- Passes a finger's push through the rear wall of a drone battery to a switch on a circuit board. Datum: the board's face, z=0, on the switch's axis; mm.
- Switch: plunger 2 across, its tip at z=2.0; it travels 0.25 and needs 1.6 N.
- Wall: inner face at z=6.6, outer at 7.6, with a round hole 5.4 across.
- A light guide's edge lies 4.3 from the axis.
- It must not fall out, nor hold the switch down at rest.
- It goes in from inside, before the board.
- It should be hard to press by accident in a bag.
- 30,000 a year.

Trapping the button between wall and switch saves any fastening. A flange 6.6 mm across and 0.9 mm thick sits behind the 5.4 mm hole, so the button can't come out, and it still clears the light guide by 1 mm.

From the flange a stem about 2.2 mm across reaches down to z=2.2. That leaves 0.2 mm before it touches the plunger, so the switch is free at rest. The head is 5 mm across at its foot and tapers 3°. It stands 0.2 mm proud of the wall, as much as the play, so a flat object in a bag that pushes it flush only brings the stem to the plunger. If it stood proud by the 0.25 mm of travel as well, 0.45 mm in all, the same object would work the switch with 1.6 N.

A finger has to push the head 0.25 mm below the wall's outer face. A fingertip of 8 mm radius dips 8 - √(8² - 2.7²) = 0.47 mm into the 5.4 mm hole before it meets the rim, so it gets there.

A key's corner or the end of a pen can still push the head in. The designer of the battery's circuit is therefore asked to let it switch on only after a short press followed by a second one held for 2 s, so that a single chance push leaves it off.

It is injection moulded in PC-ABS, parted at the flange.

CAD program (CadQuery, mm):

```python
"""Power button."""

import math
import cadquery as cq

WALL = 1.0
DRAFT = 1.0
HULL = [
    (-1, 49.8, 13.0, 49.8, 16.5, 52.3, 26.0, 53.0, 28.0, 50.0),
    (3, 52.3, 13.8, 52.2, 18.3, 54.3, 27.5, 54.4, 29.6, 51.0),
    (7, 53.6, 14.5, 53.4, 20.3, 55.7, 29.0, 55.8, 31.2, 51.8),
    (12, 54.7, 15.0, 54.4, 22.3, 57.0, 29.6, 57.2, 31.9, 52.3),
    (19, 55.8, 15.2, 55.4, 23.0, 58.0, 29.8, 58.0, 32.0, 52.4),
    (30, 57.3, 15.5, 56.8, 22.8, 58.6, 29.0, 58.0, 31.2, 52.2),
    (44, 58.7, 15.9, 58.2, 22.0, 58.6, 27.2, 56.9, 29.4, 51.6),
    (64, 59.6, 16.0, 58.9, 20.5, 57.4, 24.2, 54.7, 26.3, 50.4),
    (88, 59.4, 15.3, 58.2, 18.5, 55.4, 21.2, 52.7, 23.7, 49.6),
    (104, 58.9, 14.7, 57.6, 17.6, 54.8, 20.4, 52.1, 23.25, 49.5),
    (122, 58.1, 14.3, 56.9, 17.3, 54.2, 20.2, 51.6, 23.05, 49.2),
    (128, 57.4, 13.6, 56.0, 16.6, 53.4, 19.5, 50.8, 22.5, 48.4),
    (132, 55.7, 12.5, 54.6, 15.3, 52.2, 18.1, 49.7, 21.0, 47.4),
    (135, 52.2, 10.6, 51.4, 13.0, 49.7, 15.3, 47.9, 17.6, 46.0),
    (137, 49.0, 7.5, 48.5, 9.3, 47.3, 11.0, 46.1, 12.8, 44.7),
]
PACK_BOARD_Y = 128.4
PACK_BOARD_T = 1.0


def tan(degrees):
    return math.tan(math.radians(degrees))


POWER_D, POWER_PLAY, SWITCH_H = 5.0, 0.2, 2.0
CAP_DEPTH = HULL[-1][0] - WALL - PACK_BOARD_Y - PACK_BOARD_T  # from the pack board's face to the cap's rear wall

wall = CAP_DEPTH
flange = wall - 0.9
tip = SWITCH_H + POWER_PLAY
# The head stands proud by the play alone: a flat object that pushes it flush uses up none of the switch's travel
top = wall + WALL + POWER_PLAY

button = (
    cq.Workplane("XZ")
    .polyline([
        (0, tip),
        (2.2 / 2 - (flange - tip) * tan(DRAFT), tip),
        (2.2 / 2, flange),
        ((POWER_D + 1.6) / 2, flange),
        ((POWER_D + 1.6) / 2, wall),
        (POWER_D / 2, wall),
        (POWER_D / 2 - (top - wall) * tan(3), top),
        (0, top),
    ])
    .close()
    .revolve(360, (0, 0), (0, 1))
)

result = button
```
